Motor leads pass through the hollow roll joint of a robot's forearm. They need a lining that turns with the forearm and keeps them off the fast input shaft and out of the grease.

Datum: the front face of the hub that carries the forearm; distances run back toward the elbow. The hub has a 30 mm bore, 21 mm long, and three M3 threads on a 43 mm circle. Screw recesses in it leave 62 mm of free diameter. The input shaft has a 36 mm bore and spins at up to 1,170 rpm. A lip seal for a 30 mm shaft sits in a fixed wall from 105 to 112 mm, and that wall's boss ends at about 118 mm.

Four leads make a bundle 14 mm across, and a bush with a 2 mm wall is pressed into each mouth. The forearm turns at 260°/s. 400 a year.

Hub and seal fix the outside at 30 mm, less 0.04 mm to slide in. A 25 mm bore leaves 21 mm inside the bushes for a 14 mm bundle, so the leads can twist freely. The wall is 2.5 mm, and there is 3 mm of air to the spinning shaft.

The lip rubs at 4.54 rad/s × 15 mm = 0.07 m/s. Bare 6061 can wear under it even so, which is to be tested; hard anodising would protect it. I prefer aluminium because it is turned from full bar, with most of the metal cut away, and it cuts fast.

A flange of 52 × 3 mm lies on the hub with three 3.4 mm holes, inside the free 62 mm. Liquid sealant under it stops the grease that creeps along the hub's bore. The tube reaches back 122 mm, through the seal and about 4 mm past the boss, so the rear bush stands in the open and can be pressed in after the tube.

The rear end enters the seal from the grease side, against the lip, so it has a smooth taper of 20° to the axis, 3.4 mm long, down to 27.5 mm. A 0.6 mm chamfer at 45° would narrow it only to 28.8 mm, 1.3 mm too wide to slip in without folding or cutting the lip. The taper starts 6.6 mm behind the seal, so the lip runs on the full diameter, and it leaves a ring of end face 0.65 mm wide round the chamfered bore.

The part in CadQuery (millimetres):

```python
"""J4 cable tube."""

import math
import cadquery as cq

FIT = 0.04  # taken off a spigot or shaft that slides into an H7 bore
LEAD = 0.6  # lead-in chamfer of bores and spigots
CLEAR = {2.5: 2.9, 3: 3.4, 4: 4.5, 5: 5.5, 6: 6.6, 8: 9, 10: 11, 12: 13.5, 16: 17.5}

J4_SEAL = (30, 47, 7)
J4_TUBE, J4_TUBE_BORE, J4_TUBE_LENGTH, J4_TUBE_FLANGE = J4_SEAL[0], 25, 122, (52, 3)
J4_TUBE_HOLES = (43, 3, 90)  # bolt circle, count, start angle
TIP_D, TIP_SLOPE = 27.5, math.tan(math.radians(20))  # the rear end's smooth taper, which opens the seal's lip


def cable_tube(d, bore, length, flange):
    """A tube that stands on z = 0 with its flange below."""
    r, r_bore, r_flange = (d - FIT) / 2, bore / 2, flange[0] / 2
    bottom = -flange[1]
    profile = [
        (r_bore + LEAD, bottom),
        (r_flange - LEAD, bottom),
        (r_flange, bottom + LEAD),
        (r_flange, -LEAD),
        (r_flange - LEAD, 0),
        (r, 0),
        (r, length - (r - TIP_D / 2) / TIP_SLOPE),
        (TIP_D / 2, length),
        (r_bore + LEAD, length),
        (r_bore, length - LEAD),
        (r_bore, bottom + LEAD),
    ]
    return cq.Workplane("XZ").polyline(profile).close().revolve(360, (0, 0), (0, 1))


hole_circle, hole_count, hole_start = J4_TUBE_HOLES

result = (
    cable_tube(J4_TUBE, J4_TUBE_BORE, J4_TUBE_LENGTH, J4_TUBE_FLANGE)
    # screw holes
    .copyWorkplane(cq.Workplane("XY"))
    .polarArray(hole_circle / 2, hole_start, 360, hole_count)
    .hole(CLEAR[3], J4_TUBE_FLANGE[1] + 1)
)
```
